Background: a 3.6 kg battery slides into a steel tray and is closed in by a removable gate. Without something between them it would knock to and fro at every start and stop.

- The gap between gate and battery is 4 mm, or 4.5 mm when the battery is pushed fully back.
- The area where both faces are flat and opposite each other is 80 mm wide and 26 mm high.
- Normal braking is 1.5 m/s², on slopes of up to 12 degrees.
- The part must stay on the gate when the gate is taken off, and must not scratch the battery's plastic case.
- A technician closes the gate by hand against it and then fits two M4 screws.
- 4,000 a year.

Braking on a slope pushes the battery with only 3.6 × (1.5 + 9.81 × sin 12°) = 13 N, so this is a matter of taking up play, not of strength. A soft foam strip does it and cannot mark the case.

I make it 6 mm thick. In the 4 mm gap it is squeezed by a third, and with the battery fully back still by a quarter, so it never goes loose. It also stays far from being pressed solid, and the gate closes by hand.

The face is 60 x 20 mm, which leaves 10 mm at each end and 3 mm above and below within the flat area, so it need not be placed exactly. Corners of 4 mm radius are less likely to peel. The strip is die cut from sheet with an adhesive back and stuck to the gate.

The model, in CadQuery:

```python
"""Battery pad."""

import cadquery as cq

FOAM = (60, 20, 6)

result = (
    cq.Workplane("XY")
    .box(*FOAM, centered=(True, True, False))
    .edges("|Z")
    .fillet(4)
)
```
